A satellite antenna, 160 mm across and 0.45 kg, has to stand upright on the sloping rear deck of a patrol robot. The deck is 3 mm aluminium sheet that falls 19.8° to the rear. The antenna's flat seat is to lie 44 mm above the sheet, measured on the post's axis. It screws on by a 5/8-11 thread, 22 mm deep, with a flat 60 mm across round it. Its cable plug, 15 mm thick, hangs 20 below the seat, 49 from the axis, and fingers must reach it. The cable comes up through an 18 mm hole in the deck, 42 to the right of the axis and 26 behind it. Somebody will lean on the dome: reckon with 200 N sideways, 66 above the seat. Rain and frost; 60 a year.

A plain turned post does this, in 6061-T6, which welds to the aluminium deck. Its body is 44 mm across and 62 long. It passes through the sheet, and even at the rear, where the slope is lowest, 7 mm still stands out below, so it can be welded from both sides.

Between the body and the antenna's plug there are about 20 mm, enough for fingers. But nothing in the post sets the angle at which the antenna stops, and with the plug uphill only about 7 mm are left between it and the deck. So up to four 0.5 mm shim rings, cut from aluminium sheet with a bore of 16.2 and 38 across, go on the seat: each turns the stop by 78°, which brings the plug within 40° of the cable's hole. All four lift the antenna by 2 mm, to 46 above the sheet instead of the 44 asked for, and the sums below reckon with that. The top edge is chamfered by 3, which leaves a 38 mm face for the antenna to sit on.

The threaded stud is 20 long in a 22 deep hole, so the antenna stops on the face and not on the stud's end. The first 4 mm are relieved to 12.4, to let the threading tool run out. If that neck took the whole push alone, 200 × (66 + 2) = 13.6 N·m on 187 mm³ would give 73 MPa, well within the alloy's strength.

The weakest place is the sheet round the weld. There the lever is 66 + 2 + 44 = 112, and 22.4 N·m from a stiff post of radius 22 would bend the bare 3 mm sheet with about 0.95 × 22 400 / (22 × 3²) = 107 MPa. The deck's 5052, softened by welding, yields at about 65, so as the deck is drawn a hard lean leaves the dome crooked. Before the post is welded in, the deck needs a doubler, which is asked of its designer: 3 mm of the deck's own alloy under the sheet, 104 across, with its middle 14 from the post's axis toward the cable's hole, welded to the post and all round its rim. That halves the stress at the post to 54 MPa and leaves 0.95 × 22 400 / (38 × 3²) = 62 MPa where the rim comes nearest, 38 from the axis. The cable's hole goes through both sheets, 7 mm inside the rim and so clear of its weld, and takes a grommet for 6 mm. At the rear 4 mm of the post still stand out below it for the weld. The model below is of the post alone: the shim rings are fitted with the antenna, and the doubler belongs to the deck.

The part in build123d (millimetres):

```python
"""Dome post."""

from functools import cache
from build123d import *

def outline(section):
    """A turned section as (radius, z). A corner is (diameter, z) or (diameter, z, chamfer)."""
    points = []
    for k, corner in enumerate(section):
        here, before, after = (Vector(c[0] / 2, c[1]) for c in (corner, section[k - 1], section[(k + 1) % len(section)]))
        cut = [here + (other - here).normalized() * corner[2] for other in (before, after)] if len(corner) > 2 else [here]
        points += [(p.X, p.Y) for p in cut]
    return points


def turned(section, mode=Mode.ADD):
    """Revolves a section about Z."""
    with BuildSketch(Plane.XZ) as half:
        Polygon(*outline(section), align=None)
    revolve(half.sketch, Axis.Z, mode=mode)


BOSS_D = 32
DOME_THREAD = (15.875, 25.4 / 11)  # 5/8-11 UNC, as on survey poles
# Up to four 0.5 mm shim rings on the face at z = 0 turn the antenna's plug toward its cable
DOME_POST = [(0, -62), (BOSS_D + 12, -62, 1), (BOSS_D + 12, 0, 3), (12.4, 0), (12.4, 4), (DOME_THREAD[0], 4), (DOME_THREAD[0], 20, 1.5), (0, 20)]


@cache
def make_dome_post():
    with BuildPart() as part:
        turned(DOME_POST)
    return part.part


result = make_dome_post()
```
